This part holds a small servo motor over a steel plate inside a robot's elbow. The motor's pulley sits between motor and plate and drives a toothed belt. Datum: the pulley's axis at the plate, with Y toward the driven pulley.

- Motor: 40 mm square flange, 30 mm spigot, four screws M4 on a 46 mm circle. Its face is 30 mm above the plate.
- Pulley: 28 mm across its flange, from 5.5 to 25 mm above the plate.
- The belt leaves toward +Y. It is 28 mm wide over the pulley and 37 mm wide at Y = 21.
- The plate has M4 threads at X = ±31, Y = 0.
- Belt tension is set by moving the motor ±2 mm along Y. The screws are reached from the motor's side, and each has an M4 washer, 9 mm across and 0.8 mm thick, under its head.
- Belt pull on the shaft: 250 N.
- 100 needed a year.

The pulley and belt need a free way under the motor, so the bracket is a bridge: two legs and a top plate. Milled from 6061 bar in one piece, it keeps the motor's face parallel to the plate, which the belt needs to run true. Bolted-up legs would add joints.

It is 76 × 42 mm and 30 mm high. The channel is 50 mm wide and 25 mm high and open at both ends, so the belt passes with over 6 mm each side. That leaves a 5 mm top, with the 30 mm spigot bore and four M4 threads.

Each leg is 13 mm thick and has a 4.5 mm slot through its full height with 4 mm of travel, which gives the ±2 mm. At ±31 mm the screw heads stand clear of the 40 mm motor, so a key goes straight down beside it. Two M4 screws at 3 kN each hold about 0.9 kN by friction, against 250 N. Their washers must not be left out: over the slot a washer presses on the aluminium with about 100 MPa, but a bare 7 mm head with about 320 MPa, and 6061-T6 yields at about 275 MPa.

CAD program (build123d, mm):

```python
"""J4 bracket. A bridge over the motor pulley; its slots tension the belt."""

import math
from typing import NamedTuple
from build123d import *

LEAD_IN = 0.5
PITCH = {3: 0.5, 4: 0.7, 5: 0.8, 6: 1, 8: 1.25, 10: 1.5, 12: 1.75, 16: 2, 9.525: 1.588}  # with 3/8-16 UNC
CLEAR = {3: 3.4, 4: 4.5, 5: 5.5, 6: 6.6, 8: 9, 12: 14}
Z = Vector(0, 0, 1)
UP = (Align.CENTER, Align.CENTER, Align.MIN)


class Holes(NamedTuple):
    """Like holes. way points out of the work; kind is through, tap, tap through, ream, sink (flat floor) or seat (a fit, with a lead-in)."""
    points: list
    way: Vector
    d: float
    depth: float
    kind: str = "through"


class Servo(NamedTuple):
    """AC servo with brake and encoder, on a square flange."""
    square: float
    spigot: float
    spigot_height: float
    pcd: float
    screw: int
    flange: float
    shaft: float
    shaft_length: float
    key: float
    end_screw: int
    stator: float
    brake: float
    encoder: float
    plug: float


def polar(pcd, count, start=0.0):
    return at_angles(pcd, [start + 360 * k / count for k in range(count)])


def at_angles(pcd, angles):
    return [(pcd / 2 * math.cos(math.radians(a)), pcd / 2 * math.sin(math.radians(a))) for a in angles]


def grid(us, vs):
    return [(u, v) for u in us for v in vs]


def on_z(z, points=((0, 0),)):
    return [Vector(x, y, z) for x, y in points]


def motor_points(motor):
    return polar(motor.pcd, 4, 45)


SERVO_100 = Servo(40, 30, 2.5, 46, 4, 5, 8, 25, 3, 3, 54, 24, 22, 6)
BRACKET_HEIGHT = 30
BRACKET_PLATE = 5
BRACKET_LEG = 31
BRACKET_OUTLINE, LEG_SIZE, SLOT_TRAVEL = (2 * BRACKET_LEG + 14, 42), 12, 4
BRACKET_HOLES = {
    "motor spigot": Holes(on_z(BRACKET_HEIGHT), Z, SERVO_100.spigot, BRACKET_PLATE, "seat"),
    "motor screws": Holes(on_z(BRACKET_HEIGHT, motor_points(SERVO_100)), Z, 4, BRACKET_PLATE, "tap through")}


def tap_drill(d):
    return round(d - PITCH[d], 1)


def drilled_depth(holes):
    """Full-diameter depth of the drill under a blind thread or reamed hole."""
    return holes.depth + (2.5 * PITCH[holes.d] if holes.kind == "tap" else 1 if holes.kind == "ream" else 0)


def bore(table):
    """Cuts a table of holes into the part that is being built."""
    for holes in table.values():
        r, over = holes.d / 2, 0.01 if holes.kind == "seat" else 1
        floor = holes.depth + (0.5 if "through" in holes.kind else 0)
        mouth = [(r + LEAD_IN + over, over), (r, -LEAD_IN)] if holes.kind == "seat" else [(r, over)]
        foot = [(r, -floor), (0, -floor)]
        if holes.kind in ("tap", "ream"):
            core = (tap_drill(holes.d) if holes.kind == "tap" else holes.d - 0.2) / 2
            foot = [(r, -floor), (core, -floor), (core, -drilled_depth(holes)), (0, -drilled_depth(holes))]
        tool = turned([(0, over), *mouth, *foot])
        add([Plane(p, z_dir=holes.way).location * tool for p in holes.points], mode=Mode.SUBTRACT)


def broken(profile):
    """The (r, z) corners of a turned profile; a third number is the size of a chamfer."""
    points = []
    for before, p, after in zip(profile[-1:] + profile, profile, profile[1:] + profile[:1]):
        for other in (before, after) if len(p) > 2 else ():
            share = p[2] / math.dist(p[:2], other[:2])
            points.append((p[0] + (other[0] - p[0]) * share, p[1] + (other[1] - p[1]) * share))
        points += [p] * (len(p) == 2)
    return points


def turned(profile):
    with BuildPart() as part:
        with BuildSketch(Plane.XZ):
            Polygon(*broken(profile), align=None)
        revolve(axis=Axis.Z)
    return part.part


def rounded(width, height, r, at=(0, 0)):
    with BuildSketch() as sketch:
        with Locations(at):
            RectangleRounded(width, height, r)
    return sketch.sketch


def prism(sketch, z0, z1, plane=Plane.XY, taper=0.0):
    """The sketch, laid at z0 over the plane and drawn to z1."""
    with BuildPart() as part:
        for face in sketch.faces():
            face = face if face.normal_at().Z > 0 else -face
            solid = Solid.extrude_taper(face, Z * abs(z1 - z0), taper) if taper else Solid.extrude(face, Z * abs(z1 - z0))
            add(plane.offset(z0).location * (solid if z1 > z0 else solid.mirror(Plane.XY)))
    return part.part


def bracket_slots():
    with BuildSketch() as sketch:
        with Locations(*grid((-BRACKET_LEG, BRACKET_LEG), (0,))):
            SlotCenterToCenter(SLOT_TRAVEL, CLEAR[4], rotation=90)
    return sketch.sketch


with BuildPart() as bracket:
    add(prism(rounded(*BRACKET_OUTLINE, 5), 0, BRACKET_HEIGHT))
    Box(2 * BRACKET_LEG - LEG_SIZE, 2 * BRACKET_OUTLINE[1], BRACKET_HEIGHT - BRACKET_PLATE, align=UP, mode=Mode.SUBTRACT)
    add(prism(bracket_slots(), 0, BRACKET_HEIGHT), mode=Mode.SUBTRACT)
    bore(BRACKET_HOLES)

result = bracket.part
```
